- Holds a cable bundle where it enters or leaves a hollow, swinging robot arm.
- Origin: the centre of a 52 mm round window in the arm's wall.
- The flat pad round the window measures 111 x 75 mm.
- Four M6 threads, 8 mm deep, lie at ±42 mm along the pad and ±20 mm across it.
- The 16 mm bundle is gripped by a bought split bush, which snaps into a 32 mm hole in a 4 mm thick wall.
- The free cable loop beside it flexes with every arm movement and tugs lightly on the bush.
- Dusty workshop air.
- Each robot has two: 120 a year.

The bush settles the centre: a 32 mm hole in 4 mm sheet. The rest of the plate only has to cover the window and reach the screws.

I cut it from S235 sheet by laser, then tumble and paint it. Steel at this thickness holds the snap groove without bending when the loop pulls. The outline is 108 x 70 mm with 10 mm corners. It stays inside the pad, so no edge stands out to catch a cable, and it laps the window by 9 mm on its narrow sides.

Four 6.6 mm holes match the threads and leave at least 8.7 mm to the edges. M6 x 10 screws pass 4 mm of sheet and engage 6 mm, short of the thread's end. The plate is symmetrical, so it fits either way round.

The model, in FreeCAD:

```python
"""Gland plate."""

import FreeCAD as App
import Part
from FreeCAD import Vector

CLEARANCE = {3: 3.4, 4: 4.5, 5: 5.5, 6: 6.6, 8: 9, 10: 11, 12: 13.5, 16: 17.5}


def grid(xs, ys, zs):
    return [Vector(x, y, z) for x in xs for y in ys for z in zs]


GLAND_SCREWS = grid((-42, 42), (-20, 20), [0])


def make_gland_plate():
    plate = Part.makeBox(108, 70, 4, Vector(-54, -35, 0))
    corners = [e for e in plate.Edges if abs(e.CenterOfMass.z - 2) < 1e-6]
    plate = plate.makeFillet(10, corners)
    holes = [Part.makeCylinder(16, 4)]
    holes += [Part.makeCylinder(CLEARANCE[6] / 2, 4, p) for p in GLAND_SCREWS]
    return plate.cut(holes)


result = make_gland_plate()
Part.show(result)
```
